Pupils change the 9 V battery of a small robot from below. This part closes the battery's room and carries the battery.

Requirements, measured from the centre of the opening, x across the robot, y rearward:
- The opening is 55 x 17.9 mm with a 0.5 mm bevel round its mouth, in a flat underside 60 mm wide and 14 mm above the floor.
- The battery and its clip, 32 g, must stand 2 mm above the underside, so that the charging socket meets its window.
- The underside has 1.75 mm holes, 10 deep, at (12, −13.3) and (−12, 13.3).
- A caster holder, 20 mm round, is centred at y 23. Its ears make a band 7 mm wide and 34 mm long across the robot.
- Stay at least 9 mm above the floor, fixings included.
- It will be opened often, by children with a screwdriver.
- Yearly need: 300.

With only 32 g to carry, handling decides the shape. The two holes lie diagonally, so the hatch is made the same after half a turn and cannot be put on the wrong way round.

A 2 mm plate, 56 x 20.9 mm, covers the opening and its bevel. On it stands a plug, 54.6 x 17.5 mm and 2 mm high: it centres the hatch with 0.2 mm of play a side and is the battery's floor at the height asked. Its top edge is chamfered to find the opening.

Two round ears reach the holes, and the rear one stays about 2 mm clear of the caster holder. With 2.2 x 9.5 tapping screws, 7.5 mm of screw would enter the body; less the 1.8 mm point and the hole's 0.5 mm lead-in, 5.2 mm of thread would hold.

That would carry 32 g easily, but it does not suit frequent opening: a thread cut in plastic wears each time and is soon stripped by a child. So the hatch is held by two M2 x 6 pan head screws in brass inserts 4 mm long. The body's designer is asked to widen the two holes to 3.2 mm for their first 5 mm and to set the inserts flush with the underside. Past the 2 mm plate, 4 mm of screw fills the insert's whole thread, and the 1.6 mm heads end 10.4 mm above the floor. The hatch's 2.5 mm holes pass the screws but not the inserts, so tightening cannot draw these out of the body.

It is filament-printed in PLA, flat on its outer face, so no side needs support.

The model, in build123d:

```python
"""Battery hatch. Shuts the battery's box from below, either way round; the battery stands on its plug"""

from build123d import *

TUB_W = 60
TUB_BOTTOM = 14
WALL = 2.5
BED_CHAMFER = 0.5
PORT_Z = (21, 37.5)
PLAY = 0.2
LEAD_IN = 0.5
CLEAR_D = 2.5  # for M2 screws into brass inserts in the body; the inserts cannot pass
BATTERY_H = 26.5
BATTERY_T = 17.5
BATTERY_Z = sum(PORT_Z) / 2
BAY_W = BATTERY_T + 2 * PLAY
BAY_L = TUB_W - 2 * WALL  # for the longest cell with its clip on; both ends are sunk into the side walls
HATCH_T, HATCH_LAP, HATCH_EAR_R = 2, 1.5, 3.2
HATCH_SCREWS = [(s * 12, -s * 13.3) for s in (1, -1)]
UP = (Align.CENTER, Align.CENTER, Align.MIN)

with BuildPart() as hatch:
    with BuildSketch():
        RectangleRounded(BAY_L + 2 * LEAD_IN, BAY_W + 2 * HATCH_LAP, 1)
        for x, y in HATCH_SCREWS:
            SlotCenterPoint((x, y / 2), (x, y), 2 * HATCH_EAR_R)
    extrude(amount=-HATCH_T)
    chamfer(hatch.edges().group_by(Axis.Z)[0], BED_CHAMFER)
    Box(BAY_L - 2 * PLAY, BAY_W - 2 * PLAY, BATTERY_Z - BATTERY_H / 2 - TUB_BOTTOM, align=UP)
    chamfer(hatch.edges().group_by(Axis.Z)[-1], LEAD_IN)
    with Locations(HATCH_SCREWS):
        Hole(CLEAR_D / 2)

result = hatch.part
```
